- Holds a small light above a crawling robot's tail for tracking cameras.
- Datum: centre of its foot on the chassis plate's top; x forward, y toward the robot's midline, z up.
- Plate: 2 mm thick, with a hole countersunk from below for an M2.5 x 6 screw.
- Light: a 17 mm globe of about 2.5 g with a 5.2 mm socket that ends 1 mm short of its centre. The centre must lie over the midline, y = 24, and at least 138 mm up.
- A second light stands at x = 165, y = 24. The two must be at least 120 mm apart.
- A cable plug begins at y = 7.5, behind x = -3.4, and is 20 mm high.
- A cover's rear edge is at x = 7 and reaches z = 31.
- A cable anchor's steel leg stands at y = 3.5 to 8 and x = -2.5 to -0.5, and its arch reaches z = 22.5. Its foot runs forward along the plate.
- Thin wires are wound round the mast.
- Hot glue is run round the foot, up to z = 10, once the mast is screwed down and turned to its heading.
- Two are made a year.

An upright mast would put the light 24 mm off the midline, so this one leans. It is a 5 mm rod of 6061-T6, which fits the globe's socket with 0.2 mm for glue.

The first 14 mm stay upright, so the foot sits square on the plate and the screw pulls straight. A single bend of 14 degrees follows, then 144 mm of straight rod. The top comes out 35 mm to the side of the foot. Turned on its screw, that becomes 24 mm across and 26 mm forward, and the hot glue round the foot keeps it there. The globe's centre is then about 159 mm up and 139 mm from the other light, and the rod passes the cover's edge with about 1.8 mm to spare. The anchor's leg is closer: the rod clears it by about 0.8 mm, just where the bend begins to lean over it.

The bend's 20 mm radius is four rod diameters. It stretches the rod's outer side by 2.5 / 20 = 12.5%, which is about this temper's rated stretch at break. So bend the rod slowly round a grooved former, and look at the outer side for cracks. If one shows, make the mast again from rod in the softer T4 temper, which is still ample for so light a globe. The foot is tapped M2.5 for 6 mm, and the screw enters it by 4 mm. Both ends are chamfered by 0.3 mm.

CAD program (OpenSCAD, mm):

```openscad
// Rear mast.

$fn = 96;

eps = 0.01;
EDGE_BREAK = 0.3;
MAST_D = 5;
REAR_LEAN = 14;
REAR_RUN = 144;
REAR_STEM = 14;
REAR_BEND_R = 20;
MAST_TAP = 6;
MAST_DRILL = 8;

// The M2.5 hole in a mast's foot
module mast_thread() {
    rotate_extrude()
        polygon([
            [0, -eps],
            [2.5 / 2, -eps],
            [2.5 / 2, MAST_TAP],
            [2.05 / 2, MAST_TAP],
            [2.05 / 2, MAST_DRILL],
            [0, MAST_DRILL + 0.6]
        ]);
}

// A straight length of mast, chamfered at its lower end
module rod(length) {
    rotate_extrude()
        polygon([
            [0, 0],
            [MAST_D / 2 - EDGE_BREAK, 0],
            [MAST_D / 2, EDGE_BREAK],
            [MAST_D / 2, length],
            [0, length]
        ]);
}

// The knee, which leans the mast toward its own x
module bend() {
    translate([REAR_BEND_R, 0, REAR_STEM])
        rotate([90, 0, 180])
            rotate_extrude(angle = REAR_LEAN, $fn = 360)
                translate([REAR_BEND_R, 0])
                    circle(d = MAST_D, $fn = 96);
}

difference() {
    union() {
        rod(REAR_STEM + eps);
        bend();
        translate([REAR_BEND_R, 0, REAR_STEM])
            rotate([0, REAR_LEAN, 0])
                translate([-REAR_BEND_R, 0, REAR_RUN])
                    mirror([0, 0, 1])
                        rod(REAR_RUN + eps);
    }
    mast_thread();
}
```
